A motor speed controller, 32 mm wide, 70 mm long, 14 mm high and 60 g, needs a seat in the top of an aircraft's pod, where two cable ties, 3.6 mm wide and 1 mm thick, will hold it down against 4 g. Taking the controller's middle as datum, the ties go round it 20 mm ahead and 20 mm behind; two fore-and-aft rails, each 3 mm thick with inner faces 18 mm to either side, have notches in their top edges, 16.2 mm long and with their floor 3 mm below the controller. The yearly need is 3,000.

Only 2.4 N acts here (0.06 kg at 4 g), so location and room for the ties settle the shape. A flat plate of 3 mm laser-cut plywood fills the height between notch floor and controller.

The plate is 32 mm wide, like the controller, which leaves 2 mm to each rail for a 1 mm tie. Two tabs, 16 mm long, widen it to 42 mm, so they fill the rails' full thickness and drop into the notches with 0.1 mm for glue at each end.

It is 52 mm long, 12 mm more than the distance between the ties. An 18 × 32 mm window leaves 10 mm of solid plate at each end, and both ties lie wholly on these bands.

The model, in build123d:

```python
"""Controller bridge. Lies in notches of both rails; two cable ties hold the speed controller on it."""

from build123d import *

PLY = 3
FRAME_X = 18
TAB = 16
ESC = (32, 70, 14)
ESC_Y = -159
ESC_TIES_Y = (ESC_Y - 20, ESC_Y + 20)
CUT = Mode.SUBTRACT

with BuildPart() as bridge:
    with BuildSketch():
        RectangleRounded(ESC[0], ESC_TIES_Y[1] - ESC_TIES_Y[0] + 12, 3)
        Rectangle(2 * (FRAME_X + PLY), TAB)
        RectangleRounded(ESC[0] - 14, ESC_TIES_Y[1] - ESC_TIES_Y[0] - 8, 5, mode=CUT)
    extrude(amount=PLY)

result = bridge.part
```
